- Radiates heat up into the bottom of a glass vessel: about 150 W from a 24 V supply, switched on and off for weeks.
- Datum: centre of the former; x along it, z up.
- Former: ceramic plate 53 × 3 × 22 high, standing inside the coil. Its upper and lower edges have notches 1 mm wide at 2 mm pitch, the upper ones at x 0, ±2 … ±26 and the lower ones at x ±1, ±3 … ±25, with floors at z ±9.45.
- Terminals: steel posts at (−20.5, 10) and (20.5, −10). Each has a vertical hole, open at z −10.5 and 5 mm deep, in which the wire is crimped.
- Room: reflector floor at z −16.7, metal guard grid at z 23.
- Hot, in open air, with occasional splashes.
- 200 needed each year.

24 V and 150 W ask for 24² / 150 = 3.8 ohm. FeCrAl wire bears glowing in air and has a high resistance, so a short length is enough.

The former and terminals lead to 20.5 turns of 10 mm mean radius at 2 mm pitch. With the two 15 mm legs that is 1.32 m of wire. At 0.8 mm diameter it has 1.45 × 1.32 / 0.503 = 3.8 ohm. The turns then load their surface with 4.6 W/cm².

The wire's inner side runs at 9.6 mm radius, just clear of the notch floors, whose corners lie at 9.57 mm. Each turn is located but free to expand, and cannot sag onto its neighbour. The half turn brings the ends out on opposite sides, where the legs go straight down into the terminals. The coil is wound on a bending machine and screwed onto the former.

CAD program (CadQuery, mm):

```python
"""Heating coil."""

import cadquery as cq

COIL_WIRE, COIL_R, COIL_PITCH, COIL_TURNS, COIL_LEG = 0.8, 10, 2, 20.5, 15  # 3.84 ohm: 150 W at 24 V, 4.6 W/cm2
COIL_L = COIL_TURNS * COIL_PITCH
TERMINALS = [(-s * COIL_L / 2, s * COIL_R) for s in (1, -1)]

turns = cq.Wire.makeHelix(COIL_PITCH, COIL_L, COIL_R).moved(
    cq.Location(cq.Plane.named("YZ", (-COIL_L / 2, 0, 0)))
)
section = cq.Plane(origin=turns.startPoint(), normal=turns.tangentAt(0))
coil = cq.Workplane(section).circle(COIL_WIRE / 2).sweep(turns)

legs = (
    cq.Workplane("XY", origin=(0, 0, -COIL_LEG))
    .pushPoints(TERMINALS)
    .circle((COIL_WIRE + 0.02) / 2)
    .extrude(COIL_LEG + 0.2)
)

result = coil.union(legs)
```
